In a wafer spin dryer, rubber mounts carry a floating bowl above a plastic board. Each mount's screw needs a bush in that board.
- Board: polypropylene, 12 thick, bored to suit the bush with 0.2 play. It slides in over a flat deck, so nothing may stand below it.
- On the board: a 1 mm steel tray, then the mount, 25 across, with an M6 thread 10 deep.
- Screw: M6 × 16 socket head, from below; its head is 10 across and 6 high.
- The joint must stay tight although polypropylene creeps.
- Load: an empty rotor at full speed pulls round with 520 N. Allow all of it as lift on one mount.
- Water and dilute hydrogen peroxide can reach it.
- Eight per machine, 1,200 a year.

A screw that clamps polypropylene works loose as the plastic creeps. This bush is therefore as long as the board is thick, 12 mm, and the screw pulls steel against steel.

That holds only for a board of true thickness, and 12 mm sheet can be 0.4 over or under. With a seat cut 4 deep, a board of 12.4 keeps 8.4 mm of plastic above the flange, where the bush has 8: the flange would clamp plastic and the joint would work loose. Under a board of 11.6 the bush would stand out by 0.4 and catch on the deck. So the board's designer is asked for sheet no thinner than 12, and for seats that leave 7.8 to 8 mm of plastic above the flange, whatever the board measures. The bush is drawn to suit, and can lift by 0.2 at most before its flange bears.

It is turned from 304 bar, which suits 1,200 round pieces a year and stands water and peroxide.

- **Counterbore, 11 × 6.5:** it sinks the 6 mm head 0.5 inside the board's underside. That leaves 5.5 mm of steel under the head, so the screw enters the mount by 16 − 5.5 − 1 = 9.5 mm, just short of the thread's 10.
- **Flange, 22 × 4, at the lower end:** lift would draw a plain sleeve up out of the board. The flange bears on π/4 × (22² − 14.2²) = 222 mm² of plastic, so 520 N press it with 2.3 MPa.
- **Body, 14 across:** it keeps a 1.5 mm wall round the counterbore. A 0.5 mm chamfer leads it into the hole.

CAD program (FreeCAD, mm):

```python
"""Mount bush."""

import FreeCAD as App
import Part
from FreeCAD import Vector

CLEAR = {3: 3.4, 4: 4.5, 5: 5.5, 6: 6.6, 8: 9, 12: 12.5, 16: 16.5, 20: 20.5, 25: 25.5, 30: 30.5}
PP = 12
SINK_D, SINK_DEPTH = {5: 9.5, 6: 11}, 6.5  # counterbores for the screws under the board, by thread
BUSH_D = 14
BUSH_FLANGE_D = 22
BUSH_FLANGE_T = 4


def turn(profile):
    """A profile of (diameter, z) revolved about z."""
    points = [Vector(d / 2, 0, z) for d, z in profile]
    face = Part.Face(Part.makePolygon(points + points[:1]))
    return face.revolve(Vector(0, 0, 0), Vector(0, 0, 1), 360)


size = 6

bush = turn([(SINK_D[size], 0), (BUSH_FLANGE_D, 0), (BUSH_FLANGE_D, BUSH_FLANGE_T), (BUSH_D, BUSH_FLANGE_T), (BUSH_D, PP - 0.5), (BUSH_D - 1, PP), (CLEAR[size], PP), (CLEAR[size], SINK_DEPTH), (SINK_D[size], SINK_DEPTH)])

result = bush
Part.show(result)
```
